A rocker that carries a serving robot's drive wheel and front castor. Datum: the floor under the wheel's axle.

- Pivot: 70 mm ahead, 45 up. Two bushes, 12 mm outside with 1 mm flanges, between cheeks 34 apart.
- Axle: 17 mm, centre 82.5 up, pulled upwards by a bar below it with four M6 screws at 16 × 30. The motor is removed downwards.
- Castor: M10 stem 148 ahead; its 40 mm plate seats 85 up.
- Shock absorber bracket: seat 65 up, two M5 at 46 and 68 behind.
- Stop: a rubber buffer 57 behind, its top 40 up, met at 6° down. Travel upwards is 7°.
- The motor's leads are tied on above the pivot, with a tie for a 6.6 mm hole.
- Load: 175 N at the wheel, three times that on a sill; 15 N·m motor torque.
- Wheel aim must need no adjustment. 4,000 a year, for left and right.

Aim decides how this part is made. It is drop forged in 6061-T6 with 1 to 2 mm to spare, then pivot bore, axle seat, castor seat and shock pad are milled in one set-up. Their errors then don't add up, and nobody has to set the wheel.

Faced to 31.4 mm, the link and its two bush flanges leave 0.6 mm of play between the cheeks. The axle seat is a half-round, open below, so the motor drops out once the bar is off. About 13 mm of metal remains over the axle.

The nose runs out over the castor and takes its stem in a through thread. The tail's underside slopes, so that it lies flat on the buffer at 6° down. Two 6.6 mm cross holes hold the forging on the mill; the one over the pivot then takes the cable tie. The shape is symmetrical about its mid-plane, so one forging serves both sides.

The part in CadQuery (millimetres):

```python
"""Link. One forging for both sides. The pivot's bore and the seats of axle and castor are cut in one set-up, so the wheels run true."""

import math
import cadquery as cq

SIDES = (1, -1)  # left, right
WALL = 3
SKIRT_Z = 19
PLATE_Z, PLATE_T = SKIRT_Z + WALL, 8
FLOOR_Z = PLATE_Z + PLATE_T
WHEEL_D = 165
AXLE_Z = WHEEL_D / 2
BEARING_D = 17
AXLE_D = BEARING_D - 0.02
CASTOR_Y = 148
CASTOR_H = 85
CASTOR_PLATE = 40
STEM_D = 10
PIVOT_Y = -70
PIVOT_Z = 45
DROOP = 6
BRACKET_T, LEAD_IN = 3, 0.5
PIVOT_L = 40
BUSH_OD = 12
BUSH_FLANGE = 1
END_PLAY = 0.6
LINK_W = PIVOT_L - 2 * (BRACKET_T + BUSH_FLANGE) - END_PLAY
LINK_R, LINK_RISE, LINK_TOP, LINK_WALL = 11, 55, 104, 10  # the horn round the pivot, the slope of its flanks in degrees, the beam's back
LINK_NOSE, TAIL_Z, TAIL_Y = 18, 65, 78  # the nose runs on so far beyond the castor's stem
LINK_DRAFT, LINK_ROUND, LINK_STOCK, PAD_R = 3, 3, 1, 6  # the first three as forged; the last is the cutter's radius at the ends of the milled seats
LINK_HOLES, LINK_HOLE = ((PIVOT_Y, 72), (32, 58)), 6.6  # hold the forging on the mill; the first then takes the tie of the motor's leads
CLAMP_W = 44
CLAMP_SCREWS = (16, 30)
CLAMP_THREAD = 14
EYE_H = 14
SHOCK_SCREWS = 22
LOWER_EYE = cq.Vector(0, 57, TAIL_Z + EYE_H)
BUFFER_H = 10


def grid(pitch):
    return [(i * pitch[0] / 2, k * pitch[1] / 2) for i in SIDES for k in SIDES]


def outline(corners):
    """A closed profile on the YZ plane through corners (y, z, radius)."""
    points = [cq.Vector(y, z, 0) for y, z, _ in corners]
    profile = cq.Workplane("YZ")
    for k, p in enumerate(points):
        r = corners[k][2]
        a, b = (p - points[k - 1]).normalized(), (points[(k + 1) % len(points)] - p).normalized()
        turn = a.getAngle(b)
        reach = r * math.tan(turn / 2)
        start, end = p - a * reach, p + b * reach
        middle = p + (b - a).normalized() * (r * (1 / math.cos(turn / 2) - 1))
        profile = profile.lineTo(start.x, start.y) if k else profile.moveTo(start.x, start.y)
        profile = profile.threePointArc((middle.x, middle.y), (end.x, end.y))
    return profile.close()


def blind(d, depth, drill, more):
    """A tapped hole up from z = 0: the thread, the tap drill beyond it, and the drill's point."""
    point = drill / 2 / math.tan(math.radians(59))
    return (
        cq.Workplane("XZ")
        .polyline([(0, 0), (d / 2, 0), (d / 2, depth), (drill / 2, depth), (drill / 2, depth + more), (0, depth + more + point)])
        .close()
        .revolve(360, (0, 0, 0), (0, 1, 0))
    )


SHOCK_HOLES = [(0, k * SHOCK_SCREWS / 2) for k in SIDES]

LINK_POCKET = CLAMP_W / 2 + 1.5
PAD_Y = LINK_POCKET + LINK_WALL + PAD_R + 0.2  # where the flat of the shock bracket's pad begins
NOSE_TIP, CASTOR_SEAT_Y = -CASTOR_Y - LINK_NOSE, CASTOR_PLATE / 2 + 1 - CASTOR_Y  # the castor's seat runs between these


def link_outline():
    """Corners (y, z, radius) at the parting line. The tail's underside slopes, to lie flat on the buffer."""
    rise, droop = math.radians(LINK_RISE), math.radians(DROOP)
    point = PIVOT_Z - LINK_R / math.cos(rise)
    flank = lambda z: (z - point) / math.tan(rise)
    sole = lambda y: PIVOT_Z + (y - PIVOT_Y) * math.sin(droop) + (FLOOR_Z + BUFFER_H - PIVOT_Z) * math.cos(droop)
    back, pad, seat = LINK_POCKET + LINK_WALL, TAIL_Z + 2 * LINK_STOCK, CASTOR_H - 2 * LINK_STOCK
    return [(PIVOT_Y, point, LINK_R), (PIVOT_Y - flank(seat), seat, 10), (NOSE_TIP, seat, 5), (NOSE_TIP, LINK_TOP, 8), (back - 12, LINK_TOP, 8), (back, LINK_TOP - 16, 8), (back, pad, 5),
            (TAIL_Y, pad, 5), (TAIL_Y, sole(TAIL_Y), 5), (LINK_POCKET, sole(LINK_POCKET), 6), (LINK_POCKET, AXLE_Z, 4), (PIVOT_Y + flank(AXLE_Z), AXLE_Z, 6)]


def link_forging():
    return (
        outline(link_outline())
        .extrude(LINK_W / 2 + LINK_STOCK, taper=LINK_DRAFT)
        .faces(">X").edges().fillet(LINK_ROUND)
        .mirror("YZ", union=True)
    )


LINK_TAPS = {5: [(x, LOWER_EYE.y + y) for x, y in SHOCK_HOLES], 6: grid(CLAMP_SCREWS), STEM_D: [(0, -CASTOR_Y)]}

milled = (
    cq.Workplane("YZ", origin=(-LINK_W, 0, 0))
    .moveTo(PIVOT_Y, PIVOT_Z).circle(BUSH_OD / 2)  # H7 seat of the bushes
    .moveTo(0, AXLE_Z - 2).slot2D(4 + AXLE_D, AXLE_D, 90)  # half-round seat, open below
    .moveTo(TAIL_Y, TAIL_Z + PAD_R).slot2D(2 * (TAIL_Y - PAD_Y) + 2 * PAD_R, 2 * PAD_R)
    .moveTo(NOSE_TIP, CASTOR_H - PAD_R).slot2D(2 * (CASTOR_SEAT_Y - NOSE_TIP) + 2 * PAD_R, 2 * PAD_R)
    .pushPoints(LINK_HOLES).circle(LINK_HOLE / 2)
    .extrude(2 * LINK_W)
)
link = link_forging().intersect(cq.Workplane("XY").box(LINK_W, 400, 400)).cut(milled)

# lead-ins at both ends of the pivot's bore
link = (
    link.faces("<X or >X")
    .edges(cq.selectors.BoxSelector((-LINK_W, PIVOT_Y - 1, PIVOT_Z - 1), (LINK_W, PIVOT_Y + 1, PIVOT_Z + 1)))
    .chamfer(LEAD_IN)
)

shock_taps = cq.Workplane("XY", origin=(0, 0, FLOOR_Z)).pushPoints(LINK_TAPS[5]).circle(5 / 2).extrude(TAIL_Z + 1 - FLOOR_Z)
stem_bore = cq.Workplane("XY").pushPoints(LINK_TAPS[STEM_D]).circle(STEM_D / 2).extrude(LINK_TOP + 1)
link = link.cut(shock_taps).cut(stem_bore)

clamp_tap = blind(6, CLAMP_THREAD, 5, 3)
for x, y in LINK_TAPS[6]:
    link = link.cut(clamp_tap.translate((x, y, AXLE_Z)))

result = link
```
